A small stop is needed on the plunger of a syrup pump, to set the top of its stroke and so the portion. The plunger is a 9.525 mm steel tube. Taking the top face of the piston's 14 mm hub as zero, the underside of the guide above must come to rest at 12 mm; that face is 13.5 mm across with a 10.1 mm hole.

Both ends of the tube are already closed off by parts moulded on, so the stop can't be threaded over an end. It should come off by hand for washing. In use it moves inside a 22.4 mm bore, wet with syrup. The spring holds it against the guide with 19 N, and it gets a knock at each return. We'll need 30,000 yearly.

Since nothing passes the tube's ends, the stop has to go on from the side: an open clip in polypropylene, which flexes and recovers. Its length is the 12 mm between hub and guide; a longer clip would shorten the stroke and the portion.

The mouth is 8 mm wide against a 9.525 mm tube, so each jaw catches about 0.8 mm, and flared lead-ins help it on. The outside is 12.7 mm, small enough for the bore but wide enough to overlap the guide's face; 19 N on that ring is under 1 MPa. There is no square ledge to lock the clip. If it works loose, the bore leaves about 5 mm at its side, too little for it to leave the tube.

It is injection moulded and pulled along its length with 0.55° of draft, so the mould needs no slides.

The part in OpenSCAD (millimetres):

```openscad
// Stop collar.

$fn = 96;

CORE_DRAFT = 0.55;
TUBE_D = 9.525;
STOP_L = 12;
STOP_D = 12.7;
STOP_MOUTH = 8;
STOP_JAW = 3;

eps = 0.01;

// Sideways drift of a drafted wall at height z
function draft(z) = z * tan(CORE_DRAFT);

// Cutter from a convex outline, widening upwards with the draft
module drafted_cutter() {
    hull()
        for (z = [-eps, STOP_L])
            translate([0, 0, z])
                linear_extrude(eps)
                    offset(delta = draft(z))
                        children();
}

module bore() {
    translate([0, 0, -eps])
        cylinder(
            h = STOP_L + 2 * eps,
            r1 = TUBE_D / 2 + draft(-eps),
            r2 = TUBE_D / 2 + draft(STOP_L + eps)
        );
}

module mouth() {
    // Parallel jaws
    drafted_cutter()
        translate([0, -STOP_MOUTH / 2])
            square([STOP_JAW, STOP_MOUTH]);

    // Flared lead-in, carried on past the outer wall
    drafted_cutter()
        polygon([
            [STOP_JAW, -STOP_MOUTH / 2],
            [STOP_D - STOP_JAW, -(STOP_D - STOP_MOUTH / 2)],
            [STOP_D - STOP_JAW, STOP_D - STOP_MOUTH / 2],
            [STOP_JAW, STOP_MOUTH / 2]
        ]);
}

module clip() {
    difference() {
        cylinder(h = STOP_L, r1 = STOP_D / 2, r2 = STOP_D / 2 - draft(STOP_L));
        bore();
        mouth();
    }
}

clip();
```
